The electronics box on an outdoor walking aid is split into a tub and a top. Rain from above and from the side (IPX3) must not enter at the split.

- Tub rim: flat, 136 × 80 mm outside, 2.2 mm wide along the sides. Its corners have a radius of 8 mm outside and 6.9 mm inside, so it is 2.7 mm wide there.
- The top's edge has the same outline. Screwed on, it stands 0.6 mm above the rim.
- Four M3 screws hold the top, two on each long side, 59 mm apart. They pass level through the tub's walls into tongues on the top, so their holes set the gap. The plastic walls must not bow between them.
- The box is opened for repairs, so the seal must stay in place on the tub and close again.
- It must not show outside or hang into the box.
- 2,000 a year.

With 0.6 mm of gap and moulded rims that are never quite flat, the seal has to be soft. Closed-cell foam, 1 mm thick, is squeezed by 40%. That leaves travel for an uneven rim without much force: at an assumed 0.1 MPa over about 830 mm², it pushes back with 83 N, shared by four screws.

The ring is 2 mm wide, 2.4 mm at the corners, and stands 0.1 mm inside the rim on both edges, so it neither shows nor hangs over. Its corners follow the box. It is die-cut in one piece from sheet with an adhesive back; there is no joint to leak, and it stays on the tub when the top comes off. A moulded rubber seal would need its own tool and a groove, which a 2.2 mm rim has no room for.

CAD program (OpenSCAD, mm):

```openscad
// Box gasket. Closed-cell foam with an adhesive back, squeezed by 40% on the tub's rim.

$fn = 96;

GASKET_T = 1;
BOX_L = 136;
BOX_W = 80;
BOX_CORNER = 8;
BOX_WALL = 2.2;

eps = 0.01;

module box_plan(less = 0) {
    radius = BOX_CORNER - less / 2;
    offset(r = radius)
        square([BOX_L - 2 * (less + radius), BOX_W - 2 * (less + radius)], center = true);
}

difference() {
    linear_extrude(GASKET_T)
        box_plan(0.1);
    translate([0, 0, -eps])
        linear_extrude(GASKET_T + 2 * eps)
            box_plan(BOX_WALL - 0.1);
}
```
